The front of an 8.2 kg drone stands on this part, which must spring in a landing at 1 m/s and come back to shape. It is held by four M4 screws at x = ±14 and ±42 mm, y = 125.5, against a seat 148 mm wide and 29 long at z = 167.5 above the ground, and ends in two glued pads, 10 mm across and 3 thick. The pads should stand at least 350 mm apart and ahead of y = 150, so that the aircraft does not nose over; allow 190 N upward at each. It lives outdoors on grass and gravel, and 120 are wanted a year.

One bent strip gives both legs and the spring, with no joints. It is 4 mm thick and 27 wide at the seat, and narrows to 16 at the feet, where the moment fades. The pads come 413 mm apart, so the lever from pad to shoulder is 136 mm: 190 × 136 / 72 mm³ makes 360 MPa. That rules out the softer bending alloys, while 7075-T6 yields near 500.

This temper cracks in tight bends, so all four have an inside radius of 24 mm, six times the thickness. The legs slope at 58° and sweep forward to y = 162. The blank is laser-cut with its 4.5 mm screw holes, bent at the feet first and then at the shoulders, and painted. Short flats of 13 mm take the pads.

The part in build123d (millimetres):

```python
"""Leg bow."""

import math
from build123d import *

LEG_T, LEG_R, LEG_TOP, LEG_HALF, LEG_HOLE = 4, 24, 167.5, 71, 4.5
LEG_Y, FOOT_Y = (112, 139), (154, 170)
LEG_ANGLE, FOOT_FLAT, PAD_T = 58, 13, 3
LEG_SCREWS = [(x, sum(LEG_Y) / 2) for x in (-42, -14, 14, 42)]
FAR = 1500


def block(x=(-FAR, FAR), y=(-FAR, FAR), z=(-FAR, FAR)):
    x, y, z = sorted(x), sorted(y), sorted(z)
    return Solid.make_box(x[1] - x[0], y[1] - y[0], z[1] - z[0], Plane((x[0], y[0], z[0])))


def leg_slant():
    """The plane of the right leg's underside, with x down the leg from its upper bend, and the length of that straight part."""
    sin, cos = math.sin(math.radians(LEG_ANGLE)), math.cos(math.radians(LEG_ANGLE))
    start = Vector(LEG_HALF + LEG_R * sin, 0, LEG_TOP - LEG_T - LEG_R * (1 - cos))
    return Plane(start, x_dir=(cos, 0, -sin), z_dir=(sin, 0, cos)), (start.Z - PAD_T - (LEG_R + LEG_T) * (1 - cos)) / sin


def leg_ankle():
    """The centre of the bend above the right foot."""
    slant, length = leg_slant()
    return slant.from_local_coords((length, 0, LEG_R + LEG_T))


(slant, length), ankle = leg_slant(), leg_ankle()
with BuildPart() as bow:
    add(block((0, LEG_HALF), LEG_Y, (LEG_TOP - LEG_T, LEG_TOP)))
    revolve(bow.faces().sort_by(Axis.X)[-1], Axis((LEG_HALF, 0, LEG_TOP - LEG_T - LEG_R), (0, 1, 0)), LEG_ANGLE)
    with BuildSketch(slant):
        Polygon((0, LEG_Y[0]), (length, FOOT_Y[0]), (length, FOOT_Y[1]), (0, LEG_Y[1]), align=None)
    extrude(amount=LEG_T)
    foot = block((ankle.X, ankle.X + FOOT_FLAT), FOOT_Y, (PAD_T, PAD_T + LEG_T))
    add(foot)
    revolve(foot.faces().sort_by(Axis.X)[0], Axis(ankle, (0, 1, 0)), LEG_ANGLE)
    mirror(about=Plane.YZ)
    with Locations(*((x, y, LEG_TOP) for x, y in LEG_SCREWS)):
        Hole(LEG_HOLE / 2, LEG_T)

result = bow.part
```
